Close the underside of a drone's motor pod, and cool the speed controller inside it. That is the whole job, 360 times a year.

Datum: the motor's axis on the pod's flat floor, x away from the hull. The floor has an opening of 95 mm and rounds off toward an edge 121 mm across.

Six tapping screws 2.9 enter the floor from below on a radius of 53 mm, the first at 30°. The speed controller, 40 x 64 mm, stands on your part with M3 threads at x 13, y ±24 mm; it draws up to 37 A. The motor's fitting, 20 x 38 mm and centred at x −31, comes down to the same level, with M3 threads at x −31, y ±14.5 mm.

The arm rises 5° outward, so the pod's hull side is its low side. Rain gets in from above and must leave. The rotor blows air down past the pod.

A speed controller at 37 A needs metal against its base and moving air on the other side, so the cover is its heat sink: a plain disc of 6061-T6, laser cut, 1.5 mm thick and anodised. A printed lid would keep the heat in. How warm the controller runs is to be tested.

The disc is 116 mm across. That covers the 95 mm opening with a wide land and leaves 5 mm from the outer screws' axes to the edge, while staying inside the pod's 121 mm outline.

All ten screw holes are 3.4 mm: six for the pod, two for the controller, two for the motor's fitting. With one size, the clearance absorbs the moulded pod's tolerance. The last pair ties the pod to the structure.

Water collects on the hull side, so a 4 mm drain sits at x −34, y 26 mm, within the opening and clear of the fitting.

The model, in CadQuery:

```python
"""Pod cover. Here z = 0 is its underside; its top, at z = 1.5, lies against the pod's floor."""

import math
import cadquery as cq

CLEAR = {2: 2.4, 2.5: 2.9, 3: 3.4, 4: 4.5}
POD_SCREW_R = 53
POD_COVER_D, POD_COVER_T = 116, 1.5
POD_DRAIN = (-34, 26, 4)
MOTOR_MOUNT_FOOT = [(-31, -14.5), (-31, 14.5)]
ESC_X = 13
ESC_SCREWS = [(ESC_X, -24), (ESC_X, 24)]


def polar(radius, angle):
    return radius * math.cos(math.radians(angle)), radius * math.sin(math.radians(angle))


def circle_of(diameter, count=4, start=45):
    return [polar(diameter / 2, start + 360 * k / count) for k in range(count)]


POD_SCREWS = circle_of(2 * POD_SCREW_R, 6, 30)

# the speed controller's heat sink
cover = (
    cq.Workplane("XY")
    .circle(POD_COVER_D / 2)
    .pushPoints(POD_SCREWS + ESC_SCREWS + MOTOR_MOUNT_FOOT)
    .circle(CLEAR[3] / 2)
    .pushPoints([POD_DRAIN[:2]])
    .circle(POD_DRAIN[2] / 2)
    .extrude(POD_COVER_T)
)

result = cover
```
